The last litres in a robot's spray tank must reach the pump without air. This part is the tank's outlet, in its level floor.

- Datum: the underside of the tank's floor; depths run downward.
- Tank: HDPE, 7 mm wall, with a 50 mm hole. The joint must be tight for good and leave no rim that holds liquid back.
- Valve below: a G1 male thread, 12 mm long, whose shoulder sits 60 mm down.
- Neighbour: a float switch fitting, 38 mm in diameter, 72 mm away.
- Flow: 30 L/min of pesticide mix.
- Load: the valve, a strainer and the operator's hand on the lever.
- 100 a year.

Only the tank's own plastic can be welded to it, so this is HDPE. A round part can be spun against the tank until both melt, and 100 a year are quickly turned from hollow rod.

A 49.8 mm spigot centres it in the hole. The spigot stops 1 mm below the tank's inner floor, so nothing dams the liquid. The 70 mm body gives the weld a ring 10 mm wide and stays 18 mm clear of the float switch's fitting.

Inside is a cup of 44 mm bore, narrowing between 32 and 38 mm down to the thread. At 30 L/min the liquid enters it at 0.33 m/s, but to run in that fast over the 138 mm round of its mouth it must stand about 17 mm deep on the level floor (1.7 × 0.138 × 0.017^1.5 = 0.0005 m³/s). The trough that leads to it, 106 mm wide inside, asks for 20 mm (1.7 × 0.106 × 0.02^1.5 = 0.0005 m³/s). Below that the pump draws air, so on 0.5 m² of level floor the last 10 L miss the brief at full flow. Slowing the pump is no cure, for the nozzles and the agitator need nearly all of the 30 L/min. The tank's designer is therefore asked for a floor that falls 1 in 10 along the tank to the trough, 93 mm in all, and a roof 30 mm higher to make up the lost 23 L (0.93 × 0.52 × 0.047 m³). The full level rises with the roof, so the filling pipe inside must grow by 30 mm too: its mouth then stays 44 mm above the mix, which cannot run back into the water supply. The tray's designer is asked for a wedge of hard foam under that floor, 95 mm at its thick end, and for tray corners 85 mm taller there, which end below the tank's bead. The trough itself stays level, so this part and the float switch's fitting keep their flat seats. A pool 20 mm deep then ends 200 mm up the slope and holds, with the trough, about 1.5 L (0.02 × 0.2 / 2 × 0.52 + 0.02 × 0.106 × 0.22 = 0.0015 m³). That last 1.5 L still draws air at full flow, short of the brief, and must be let out at the valve's drain. The float switch trips about 10 mm above the floor, which over the slope would be at 0.5 L, too late; it must trip at 40 mm to warn at 5 L as before (0.04 × 0.4 / 2 × 0.52 + 0.04 × 0.106 × 0.22 = 0.005 m³). None of these changes around the outlet is drawn yet, and until they are made the last 10 L draw air. The G1 thread fills the last 22 mm, with 18 mm of plastic around it against the pull of valve and lever.

CAD program (build123d, mm):

```python
"""Sump."""

from build123d import *

TANK_WALL = 7
BOSS_H = 22
SUMP_D, SUMP_SPIGOT, SUMP_BORE, SUMP_DEPTH, SUMP_FALL = 70, 50, 44, 38, 6
G1 = (33.249, 2.309)


def outline(*corners, plane=Plane.XY):
    """A face through corners (u, v) or (u, v, fillet radius)."""
    with BuildSketch(plane) as face:
        with BuildLine():
            Polyline(*[c[:2] for c in corners], close=True)
        make_face()
        for u, v, radius in (c for c in corners if len(c) == 3):
            fillet(face.vertices().sort_by_distance((u, v, 0))[0], radius)
    return face.sketch


def turned(*corners, mode=Mode.ADD):
    """Revolves the half section (r, z) about z."""
    revolve(outline(*corners, plane=Plane.XZ), Axis.Z, mode=mode)


r, pilot, rim, end = G1[0] / 2, SUMP_SPIGOT / 2 - 0.1, SUMP_D / 2, SUMP_DEPTH + BOSS_H
with BuildPart() as sump:
    turned((SUMP_BORE / 2, 1 - TANK_WALL), (pilot - 1, 1 - TANK_WALL), (pilot, 2 - TANK_WALL), (pilot, 0), (rim, 0), (rim, end - 5), (rim - 5, end), (r + 0.5, end), (r, end - 0.5), (r, SUMP_DEPTH), (SUMP_BORE / 2, SUMP_DEPTH - SUMP_FALL))

result = sump.part
```
